To keep a pocket bolt cutter shut, a catch hinged on the end of one plastic grip must swing over a hook on the other and hold against a spring that parts them with about 2.3 N. The hinge is a lug 5.6 mm thick with a blind 1.4 mm hole in each face and a 0.7 mm web between the holes; the hook is 8 mm thick, and its round notch, 2.2 mm wide, has its centre 33.9 mm from the hinge when the tool is latched. The catch should stay where the user leaves it, reach no more than 10 mm from the tool's middle plane, and stand damp; the yearly need is 100,000.

With only 2.3 N to hold, one bent wire can be hinge, arms and catch. I use 1.5 mm spring steel, formed to a rectangular loop with four bends of one 3 mm radius, which a wire former makes without changing tools.

The loop is 12.8 mm wide between wire centres. That leaves 11.3 mm inside for the 8 mm hook and puts the outside 7.2 mm from the middle plane.

The ends turn inward as straight 3 mm tips, 0.8 mm apart, so they enter the lug's holes on either side of the web. They are 0.1 mm tight there, and the drag keeps the loop where it is put. The wire springs open enough to fit them.

From hinge to crossbar it measures 33.5 mm, 0.35 mm less than to the notch's centre, so the bar bears on the notch wall as the grips push apart. It is tumbled, blackened and oiled.

CAD program (CadQuery, mm):

```python
"""Latch."""

import cadquery as cq

NOTCH = (123.6, 13.4)
NOTCH_D = 2.2
HINGE = (124.2, 9.7)
LATCH_WIRE, LATCH_W, LATCH_R, LATCH_TIP = 1.5, 12.8, 3, 3
AJAR = 2.5


def at(place, point):
    return cq.Vector((place * cq.Location(cq.Vector(*point))).toTuple()[0])


FAR = cq.Location((0, 0, 0), (0, 0, 1), AJAR)
NEAR = cq.Location((0, 0, 0), (1, 0, 0), 180) * FAR
LATCH_SPAN = at(FAR, NOTCH) - at(NEAR, HINGE)
LATCH_LENGTH = LATCH_SPAN.Length - (NOTCH_D - LATCH_WIRE) / 2

z, tip = LATCH_W / 2, LATCH_W / 2 - LATCH_R - LATCH_TIP
path = (
    cq.Workplane("XZ")
    .moveTo(0, tip)
    .lineTo(0, z - LATCH_R)
    .tangentArcPoint((LATCH_R, LATCH_R))
    .lineTo(LATCH_LENGTH - LATCH_R, z)
    .tangentArcPoint((LATCH_R, -LATCH_R))
    .lineTo(LATCH_LENGTH, -z + LATCH_R)
    .tangentArcPoint((-LATCH_R, -LATCH_R))
    .lineTo(LATCH_R, -z)
    .tangentArcPoint((-LATCH_R, LATCH_R))
    .lineTo(0, -tip)
)
latch = cq.Workplane("XY").workplane(offset=tip).circle(LATCH_WIRE / 2).sweep(path)

result = latch
```
